Return path of a relay magnet, from the core's rear to the armature's hinge. It also holds the magnet in the base.
- Datum: x = 0 at case centre, front negative; y = 0 mid-plane; z = 0 pin tips.
- Core: 4.0 diameter, axis z = 24; shoulder bears at x = 10.8, stub 3.0.
- Base: seats at y = ±6.5, 3.8 wide, front wall x = 10.8, floor z = 10.2; below, slots 2.1 x 1.25 down to z = 7.6, then recesses 3.4 wide.
- Armature: 1.2 thick, rocks at x = −4.0, z = 34.1. Neck 12.1 wide; side notches from z = 32.6 to 34.12.
- Spring: pulls forward up to 1.8 N at z = 39.0, hooked near x = 5; adjustable after assembly.
- Keep clear: coil top z = 32.6; lamp holder beyond y = ±7.05 behind x = 5, above z = 31, and right across above z = 34.1, but for a central opening 4.4 wide back to x = 7.3; leads beyond y = ±7.9 near x = 3; cover x = 12.2 and y = ±9.2.
- 2,000,000 a year.

One strip of low-carbon steel can do all this: pierced, bent to an L, then annealed for the magnet and nickel plated. The base's slots take 1.2 mm sheet. The arm is 14 mm wide, to pass between the lamp holder's cheeks.

The spring's anchor is lanced from the arm and bent up, so it needs no extra piece. It leaves a window 4 mm wide, and the remaining 10 x 1.2 = 12 mm² nearly equals the core's 12.6. The anchor's neck is 2.4 mm wide, where it bends for adjustment. The spring loads it with 1.8 x 5.5 / 0.58 = 17 MPa, so it stays where it is set.

At the front, two ears flank a recess 12.4 mm wide. They enter the armature's notches and keep it from dropping or shifting sideways. Below, two legs stand on the seats, and their 2.0 mm tangs are staked out to 2.8 in the recesses. The core's hole is 3.1 mm.

The model, in FreeCAD:

```python
"""Yoke."""

import math

import FreeCAD as App
import Part
from FreeCAD import Vector

STAKE_Z = 7.6  # floor of the staking recesses
PLAY = 0.1
CORE_Z = 24.0
HINGE_X = -4.0
STUB_D = 3.0
STUB_HOLE = STUB_D + PLAY
YOKE_T, YOKE_R, YOKE_X, YOKE_TOP = 1.2, 1.0, 10.8, 34.1
YOKE_W, ARM_W, HINGE_W = 18.0, 14.0, 12.4
EAR_X, YOKE_SIDE_Z = (-5.5, -0.4), (13.2, 14.2, 28.4, 30.0)
LEG_Y, LEG_W, LEG_Z, TANG_W = 6.5, 3.4, 10.2, 2.0
HOOK_X, HOOK_W, HOOK_NECK, HOOK_Z, HOOK_HOLE = 4.9, 4.0, 2.4, 37.6, 1.2  # spring anchor, bent at its neck to set pull-in
HOOK_TOP = HOOK_Z + HOOK_W / 2


def flipped(corners):
    return [(-x, y, r) for x, y, r in reversed(corners)]


def both_sides(half):
    """A symmetric outline from its right half; corners are (x, y, radius)."""
    return [*half, *flipped(half)]


def rounded(corners):
    """A face in XY with its corners rounded."""
    points = [Vector(x, y, 0) for x, y, r in corners]
    bends = []
    for i, (x, y, r) in enumerate(corners):
        corner = points[i]
        start = middle = end = corner
        if r:
            back = (points[i - 1] - corner).normalize()
            ahead = (points[(i + 1) % len(points)] - corner).normalize()
            half_angle = back.getAngle(ahead) / 2
            setback = r / math.tan(half_angle)
            start, end = corner + back * setback, corner + ahead * setback
            middle = corner + (back + ahead).normalize() * (r / math.sin(half_angle) - r)
        bends.append((start, middle, end))
    edges = []
    for i, (start, middle, end) in enumerate(bends):
        edges.append(Part.LineSegment(bends[i - 1][2], start).toShape())
        if corners[i][2]:
            edges.append(Part.Arc(start, middle, end).toShape())
    return Part.Face(Part.Wire(edges))


def yoke_leg_half(staked):
    """The upright leg as (y, z), from the middle of its lower edge to the bend."""
    inner, outer, tang = LEG_Y - LEG_W / 2, LEG_Y + LEG_W / 2, TANG_W / 2
    end = [(-tang, STAKE_Z - 0.9, 0.4), (tang, STAKE_Z - 0.9, 0.4)]
    if staked:
        end = [(-tang, STAKE_Z, 0), (-tang - 0.4, STAKE_Z, 0), (-tang - 0.2, STAKE_Z - 0.7, 0), (tang + 0.2, STAKE_Z - 0.7, 0), (tang + 0.4, STAKE_Z, 0), (tang, STAKE_Z, 0)]
    foot, wide, waist, narrow = YOKE_SIDE_Z
    return [(inner, foot, 0.8), (inner, LEG_Z, 0), (LEG_Y - tang, LEG_Z, 0), *[(LEG_Y + y, z, r) for y, z, r in end], (LEG_Y + tang, LEG_Z, 0), (outer, LEG_Z, 0),
            (outer, foot, 0.8), (YOKE_W / 2, wide, 0.8), (YOKE_W / 2, waist, 0.8), (ARM_W / 2, narrow, 0.8)]


YOKE_ARM_HALF = [(ARM_W / 2, EAR_X[1], 0.5), (YOKE_W / 2, EAR_X[1], 0.5), (YOKE_W / 2, EAR_X[0], 0.5), (HINGE_W / 2, EAR_X[0], 0.3), (HINGE_W / 2, HINGE_X, 0)]
YOKE_BEND = (YOKE_X - YOKE_R, YOKE_TOP - YOKE_T - YOKE_R)
HOOK_BEND = (HOOK_X + YOKE_T + YOKE_R, YOKE_TOP + YOKE_R)
YOKE_K = 0.38
YOKE_ALLOWANCE = math.pi / 2 * (YOKE_R + YOKE_K * YOKE_T)
HOOK_FLAT = YOKE_ALLOWANCE + HOOK_TOP - HOOK_BEND[1]
HOOK_HALF = [(w / 2, HOOK_BEND[0] - reach, 0) for w, reach in ((HOOK_W, HOOK_FLAT), (HOOK_W, YOKE_ALLOWANCE), (HOOK_NECK, YOKE_ALLOWANCE), (HOOK_NECK, 0))]
staked = True

# upright leg: outline x, y become Y, Z
leg = rounded(both_sides([*yoke_leg_half(staked), (ARM_W / 2, YOKE_BEND[1], 0)]))
leg.Placement = App.Placement(Vector(YOKE_X, 0, 0), App.Rotation(Vector(1, 1, 1), 120))
leg = leg.extrude(Vector(YOKE_T, 0, 0))
leg = leg.cut(Part.makeCylinder(STUB_HOLE / 2, YOKE_T + 2, Vector(YOKE_X - 1, 0, CORE_Z), Vector(1, 0, 0)))

# top arm: outline x, y become Y, X
arm_place = App.Placement(Vector(0, 0, YOKE_TOP), App.Rotation(Vector(1, 1, 0), 180))
arm = rounded(both_sides([(ARM_W / 2, YOKE_BEND[0], 0), *YOKE_ARM_HALF]))
arm.Placement = arm_place
arm = arm.extrude(Vector(0, 0, -YOKE_T))
window = rounded(both_sides(HOOK_HALF))
window.Placement = arm_place
arm = arm.cut(window.extrude(Vector(0, 0, -YOKE_T)))  # the spring's anchor is lanced from here

# each bend is the arm's section swept a quarter turn about Y
bends = []
for (x, z), width, side in (YOKE_BEND, ARM_W, 1), (HOOK_BEND, HOOK_NECK, -1):
    near, far = z + side * YOKE_R, z + side * (YOKE_R + YOKE_T)
    section = Part.Face(Part.makePolygon([
        Vector(x, -width / 2, near),
        Vector(x, width / 2, near),
        Vector(x, width / 2, far),
        Vector(x, -width / 2, far),
        Vector(x, -width / 2, near),
    ]))
    bends.append(section.revolve(Vector(x, 0, z), Vector(0, 1, 0), 90))

hook = Part.makeBox(YOKE_T, HOOK_W, HOOK_TOP - HOOK_BEND[1], Vector(HOOK_X, -HOOK_W / 2, HOOK_BEND[1]))
hook = hook.cut(Part.makeCylinder(HOOK_HOLE / 2, YOKE_T + 2, Vector(HOOK_X - 1, 0, HOOK_Z), Vector(1, 0, 0)))

result = leg.fuse([arm, *bends, hook]).removeSplitter()
Part.show(result)
```
